The lifting column of a patient table needs a flexible cover that keeps fingers and fluids out at every height.

Datum: the column's axis; x points to the rear.

- Lower end: a fixed frame on the pedestal, which reaches to y = ±222. The cover is fitted with the lift already in place.
- Upper end: the underside of the lift head. The distance between them runs from 185 to 510 mm and is 355 mm at the middle setting.
- Inside, the pedestal reaches to y = ±192 and forward to x = -176.
- Behind it, a trough hangs from the lift head. Its front is at x = 362 and it reaches 168 mm down; its lower edge is rounded to 50 mm.
- In front, an apron hangs from the lift head. Its lip is at x = -257, 42 mm down. Inside, two gussets under the lift head reach back to x = 260.
- The cover must never pull tight or hinder the lift, which moves at 40 mm/s many times a day.
- Splashed with saline and blood, wiped with disinfectant.
- 300 a year.

A stroke of 325 mm from a closed height of 185 mm calls for pleats. Coated fabric of 0.3 mm folds flat, sheds fluid and can be pleated over a former, without the large mould that a rubber bellows would need.

There are 14 folds, 20 mm deep at the middle setting. Each of the 28 panels is then √(12.7² + 20²) = 23.7 mm wide, 663 mm in all. At 510 mm the cloth is still slack, and folded up it is only about 9 mm thick, with its hems.

The inner creases lie at y = ±216, 24 mm off the pedestal. The corners are rounded to 45 mm and the front is bowed. The back draws in from x = 362 to 290 toward the top, which leaves 35 mm to the trough's rounded lower edge at the middle setting. At the lowest setting the folds deepen to √(23.7² − 6.6²) = 22.8 mm, so the bottom ones reach x = 365, 3 mm past the line of the trough's face. Only its rounded lower edge keeps them clear, by less than 2 mm, so rubbing there has to be tested. In front, the folds pass the apron's lip 9 mm away, 6 mm at the lowest setting; inside, the top crease lies 10 mm behind the gussets.

A closed tube cannot go round the finished lift, and without a hem each end is a bare edge 0.6 mm wide, too narrow to bond. So the cover is slit from top to bottom in one side, clear of the trough and the apron, and has a flat hem at each end, turned 6 mm outward. The lower hem ends flush with the frame's edge at y = ±222; the upper one lies against the lift head. Once the cover is round the lift, the hems are bonded and the slit is taped over, along all the folds.

CAD program (build123d, mm):

```python
"""Bellows, drawn at the middle setting. z is measured from the floor."""

import math
from functools import cache
from build123d import *

HEAD_Z = (774, 794)
BELLOWS_Z, BELLOWS_HALF, BELLOWS_FRONT, BELLOWS_BACK, FOLDS, FOLD_DEPTH, CLOTH = (419, HEAD_Z[0]), 236, -226, (362, 290), 14, 20, 0.3
HEM, SLIT = 6, 0.2  # widths; the slit is a plain cut, taped over after fitting


def corners(points, left=0.0, closed=True):
    """Start, middle and end of each rounded corner of a line that is moved to its left."""
    spots, out = [Vector(p[0], p[1]) for p in points], []
    for k, p in enumerate(spots):
        come, go = (p - spots[k - 1]).normalized(), (spots[(k + 1) % len(spots)] - p).normalized()
        if not closed:
            come, go = (go, go) if k == 0 else (come, come) if k == len(spots) - 1 else (come, go)
        bend = math.atan2(come.cross(go).Z, come.dot(go))
        normal = Vector(-come.Y - go.Y, come.X + go.X).normalized()
        p += normal * (left / math.cos(bend / 2))
        radius = max(points[k][2] - math.copysign(1, bend) * left, 0.5) if len(points[k]) > 2 else 0
        run, rise = radius * abs(math.tan(bend / 2)), math.copysign(radius / math.cos(bend / 2) - radius, bend)
        out.append((p - come * run, p + normal * rise, p + go * run))
    return out


def face_of(bends):
    edges = []
    for (start, mid, end), following in zip(bends, bends[1:] + bends[:1]):
        if (end - start).length > 1e-6:
            edges.append(Edge.make_three_point_arc(start, mid, end))
        if (following[0] - end).length > 1e-6:
            edges.append(Edge.make_line(end, following[0]))
    return Face(Wire(edges))


def outline(points, inset=0.0):
    """A sketch through rounded corners."""
    area = sum(a[0] * b[1] - a[1] * b[0] for a, b in zip(points, points[1:] + points[:1]))
    return face_of(corners(points if area > 0 else points[::-1], inset))


def across(axis, at=0):
    """The sketch plane square to an axis. Its coordinates are (y, z), (x, z) or (x, y)."""
    return {"x": Plane.YZ.offset(at), "y": Plane.XZ.offset(-at), "z": Plane.XY.offset(at)}[axis]


def bellows_plan(back):
    return [(BELLOWS_FRONT, -BELLOWS_HALF, 45), (back, -BELLOWS_HALF, 45), (back, BELLOWS_HALF, 45), (BELLOWS_FRONT, BELLOWS_HALF, 45), (BELLOWS_FRONT - 34, 0, 1200)]


@cache
def bellows_skin(wall, extra=0):
    """Folds that draw in at the back as they rise."""
    step = (BELLOWS_Z[1] - BELLOWS_Z[0]) / (2 * FOLDS)
    inset, rows = wall * math.hypot(1, FOLD_DEPTH / step), []
    for k in range(-extra, 2 * FOLDS + 1 + extra):
        back = BELLOWS_BACK[0] + (BELLOWS_BACK[1] - BELLOWS_BACK[0]) * max(k - 8, 0) / (2 * FOLDS - 8)
        rows.append(across("z", BELLOWS_Z[0] + k * step) * outline(bellows_plan(back), inset + FOLD_DEPTH * (1 - k % 2)).outer_wire())
    return Solid.make_loft(rows, True)


with BuildPart() as p:
    add(bellows_skin(0))
    for z, back in zip((BELLOWS_Z[0], BELLOWS_Z[1] - CLOTH), BELLOWS_BACK):  # hems, bonded to the frame and the lift head
        extrude(across("z", z) * outline(bellows_plan(back), FOLD_DEPTH - HEM), CLOTH, dir=Vector(0, 0, 1))
    add(bellows_skin(CLOTH), mode=Mode.SUBTRACT)
    slit_from = Plane((-SLIT / 2, BELLOWS_HALF - 2 * FOLD_DEPTH, BELLOWS_Z[0] - 1))
    add(Solid.make_box(SLIT, 3 * FOLD_DEPTH, BELLOWS_Z[1] - BELLOWS_Z[0] + 2, slit_from), mode=Mode.SUBTRACT)

result = p.part
```
